- Holds the fixed toothed ring of a small strain-wave gear true to the output shaft, within a few hundredths of a millimetre.
- Datum: the outer face of the bearing carrier, z = 0. The carrier is 45 across with a 28 mm bore.
- In that bore a wave spring (23 to 27.8 across) lies on the bearing's outer ring at z = -6. It must be held at 2 mm high. A circlip on the shaft sweeps 21.5 across and ends at z = -5.
- The gear's turning cup is 20.4 across and passes through.
- The toothed ring is 30 across and starts at z = 11.5, with four M2 screws on 25.5.
- A motor housing with a 32 mm bore slides over from outside and must be centred too. Six M2.5 screws on a 40 mm circle clamp everything to the carrier.
- Peak torque 4.8 N m. Grease inside, 37 °C.
- Yearly need: 40.

Three neighbours have to share one axis, so I put all their seats on one turned piece. Aluminium 6061 is light and strong enough here.

The spigot is 27.99 mm for the carrier's 28 mm bore. It ends at z = -4, which sets the spring to 2 mm and stays 1 mm clear of the circlip. A 2.5 mm flange, 45 mm across, takes the six screws. Beyond it the body is 31.99 mm and centres the motor housing. The toothed ring sits in a recess 30 mm across and 2 mm deep. The fits at spigot and body have only 0.01 mm of play.

The through bore is 21.5 mm, which leaves 0.55 mm round the turning cup. At peak torque the ring's screw circle carries 4.8 / 0.01275 = 376 N. The M2 threads are 6.5 mm deep, with 1 mm of metal left toward the bore.

CAD program (CadQuery, mm):

```python
"""Gear housing. Its spigot ends short of the circlip and presses the wave spring.
The carrier's outer face, z = 0 in the brief, lies at z = 29 here; z points outward in both."""

import cadquery as cq

PITCH = {2: 0.4, 2.5: 0.45, 3: 0.5, 4: 0.7, 5: 0.8}  # ISO 261 coarse
CLEAR = {2: 2.4, 2.5: 2.9, 3: 3.4, 4: 4.5, 5: 5.5}  # ISO 273 medium
FINE = 0.01
LEAD = 0.4  # lead-in chamfers
STACK_FLANGE_D = 45
CARTRIDGE_END = 29
STACK_PCD, STACK_ANGLE, STACK_M = 40, 90, 2.5  # three screws go on through the carrier into the seat behind it; three more, between them, end in the carrier and keep gear and motor on it
BEARING_D = 28
BEARING_W = 7
BEARING_Z = 7
SHIM_T = 2
SECOND_BEARING_Z = BEARING_Z + BEARING_W + SHIM_T
CIRCLIP_Z = SECOND_BEARING_Z + BEARING_W
SPRING_H = 2
SPLINE_D = 30
SPLINE_Z = 40.5
SPLINE_PCD = 25.5
CUP_ROOM = 21.5
GEAR_FLANGE_END = 31.5
GEAR_BODY_D = 32
GEAR_END = 42.5


def half_section(*points):
    """The half section of a round piece, from (diameter, z)."""
    return cq.Workplane("XZ").polyline([(d / 2, z) for d, z in points]).close()


def level(z):
    return cq.Workplane("XY", origin=(0, 0, z))


def tapped(body, plane, pcd, count, start, m, depth):
    """Blind threads, drilled three pitches deeper."""
    for d, deep in ((m, depth), (m - PITCH[m], depth + 3 * PITCH[m])):
        body = body.copyWorkplane(plane).polarArray(pcd / 2, start, 360, count).hole(d, deep)
    return body


pilot, start, body = BEARING_D - FINE, CIRCLIP_Z + SPRING_H, GEAR_BODY_D - FINE
housing = (
    half_section((CUP_ROOM, start), (pilot, start), (pilot, CARTRIDGE_END), (STACK_FLANGE_D, CARTRIDGE_END),
                 (STACK_FLANGE_D, GEAR_FLANGE_END), (body, GEAR_FLANGE_END), (body, GEAR_END),
                 (SPLINE_D, GEAR_END), (SPLINE_D, SPLINE_Z), (CUP_ROOM, SPLINE_Z))
    .revolve(360, (0, 0, 0), (0, 1, 0))
)
housing = housing.faces("<Z").edges().chamfer(LEAD)
housing = housing.faces(">Z").edges().chamfer(0.3)
housing = housing.edges(cq.selectors.RadiusNthSelector(-1)).chamfer(LEAD)

housing = (
    housing.copyWorkplane(level(GEAR_FLANGE_END))
    .polarArray(STACK_PCD / 2, STACK_ANGLE, 360, 6)
    .hole(CLEAR[STACK_M], GEAR_FLANGE_END - CARTRIDGE_END)
)
housing = tapped(housing, level(SPLINE_Z), SPLINE_PCD, 4, 45, 2, 6.5)

result = housing
```
